- Wheel of a servo's first reduction, about 5.9 : 1. Datum: its axis, with z = 0 at the thrust face of the brass bush it runs on, 5 mm across.
- Driver: steel pinion, 9 teeth, module 0.3, 20 degrees, profile shift +0.45, 9.3 mm away, teeth from z -1.6 to 0.9.
- It carries a 10-tooth steel pinion of module 0.3, shift +0.8, which enters from above. The teeth are cropped to 3.4 mm across where they enter. That pinion runs on a fixed pin and passes the torque on.
- Torque 74 mN m at most; 5,100 rpm; both directions.
- Room: a fixed floor at z -0.5 (-0.2 close to the pin), a roof over part of the rim at z 1.3, and a fixed boss 8.3 mm from the axis. The gear floats up by 0.2 mm.
- Greased, about 90 C. Free play matters.
- Yearly need: 10,000.

At 9.3 mm centres and module 0.3 the teeth must sum to 62, so the wheel has 53. A shift of -0.45 cancels the pinion's and keeps the centres. The tips are 16.23 mm across, which leaves 0.18 mm to the boss.

The tooth force is only 74 / 7.95 = 9.3 N, so 0.8 mm of thickness is enough and stays under the roof with the float. Speed and wear ask for hard flanks: 16MnCr5, parted from bar, hobbed and case-hardened. The thrust face is ground flat.

The centre hole is broached to the shape of the pinion's cropped teeth. They then key the two pieces together in a web too thin for a plain press fit. The hole presses by 0.01 mm on the cropped tips only and is just free on the flanks, so the press cannot wedge the thin web. A 120 degree countersink on the upper face leads the pinion in.

CAD program (build123d, mm):

```python
"""First wheel."""

import math
from typing import NamedTuple
from build123d import *

class Gear(NamedTuple):
    module: float
    teeth: int
    shift: float
    backlash: float  # this gear's share
    topping: float = 0  # turned off the tip diameter

    @property
    def tip_d(self):
        return self.module * (self.teeth + 2 + 2 * self.shift) - self.topping

    @property
    def root_d(self):
        return self.module * (self.teeth - 2.5 + 2 * self.shift)


BREAK = 0.1
STEEL_PRESS = 0.01
FIRST_WHEEL = Gear(0.3, 53, -0.45, 0.04)
FIRST_PINION = Gear(0.3, 10, 0.8, 0.015, topping=0.13)  # its shift leaves a rim round the fixed pin
PRESSURE_ANGLE = 20
FIRST_WHEEL_T = 0.8
FIRST_STUB_D = 3.4
KEY_SHIFT, KEY_SINK_ANGLE = 0.05, 120  # the shift frees the flanks, so that only the cropped tips press
ON_FLOOR = (Align.CENTER, Align.CENTER, Align.MIN)


def polar(radius, angle):
    return radius * math.cos(math.radians(angle)), radius * math.sin(math.radians(angle))


def half_section(*points):
    """A closed outline of (radius, height) points, to be revolved about z."""
    with BuildSketch(Plane.XZ) as section:
        with BuildLine():
            Polyline(*points, close=True)
        make_face()
    return section.sketch


def tooth_spaces(gear):
    """The involute spaces of a gear whose first tooth lies on +x."""
    pressure = math.radians(PRESSURE_ANGLE)
    pitch_r = gear.module * gear.teeth / 2
    base_r, root_r, top_r = pitch_r * math.cos(pressure), gear.root_d / 2, gear.tip_d / 2 + 0.02
    width = gear.module * (math.pi / 2 - 2 * gear.shift * math.tan(pressure)) + gear.backlash

    def flank(radius, side):
        roll = math.acos(min(base_r / radius, 1))
        angle = width / (2 * pitch_r) + math.tan(roll) - roll - math.tan(pressure) + pressure
        return polar(radius, side * math.degrees(angle))

    start_r = max(base_r, root_r)
    with BuildSketch() as space:
        with BuildLine():
            for side in (-1, 1):
                ThreePointArc(*(flank(r, side) for r in (start_r, 0.6 * start_r + 0.4 * top_r, top_r)))
                if base_r > root_r:
                    Line(flank(root_r, side), flank(base_r, side))
            ThreePointArc(flank(root_r, -1), (root_r, 0), flank(root_r, 1))
            Polyline(flank(top_r, -1), (top_r + gear.module, 0), flank(top_r, 1))
        make_face()
    with BuildSketch() as spaces:
        with PolarLocations(0, gear.teeth, start_angle=180 / gear.teeth):
            add(space.sketch)
    return spaces.sketch


def key_hole(pinion, stub_d):
    """The hole that takes a pinion's cropped teeth: tight on their tips, just free on their flanks and roots."""
    with BuildSketch() as hole:
        Circle((stub_d - STEEL_PRESS) / 2)
        add(tooth_spaces(pinion._replace(shift=pinion.shift + KEY_SHIFT)), mode=Mode.SUBTRACT)
    return hole.sketch


def key_sink(stub_d, top):
    """The countersink that leads a pinion's stub into its wheel."""
    sink_r = stub_d / 2 + BREAK
    return half_section((0, top), (sink_r, top), (0, top - sink_r / math.tan(math.radians(KEY_SINK_ANGLE / 2))))


with BuildPart() as wheel:
    Cylinder(FIRST_WHEEL.tip_d / 2, FIRST_WHEEL_T, align=ON_FLOOR)
    extrude(tooth_spaces(FIRST_WHEEL), FIRST_WHEEL_T, mode=Mode.SUBTRACT)
    revolve(key_sink(FIRST_STUB_D, FIRST_WHEEL_T), Axis.Z, mode=Mode.SUBTRACT)
    extrude(key_hole(FIRST_PINION, FIRST_STUB_D), FIRST_WHEEL_T, mode=Mode.SUBTRACT)

result = wheel.part
```
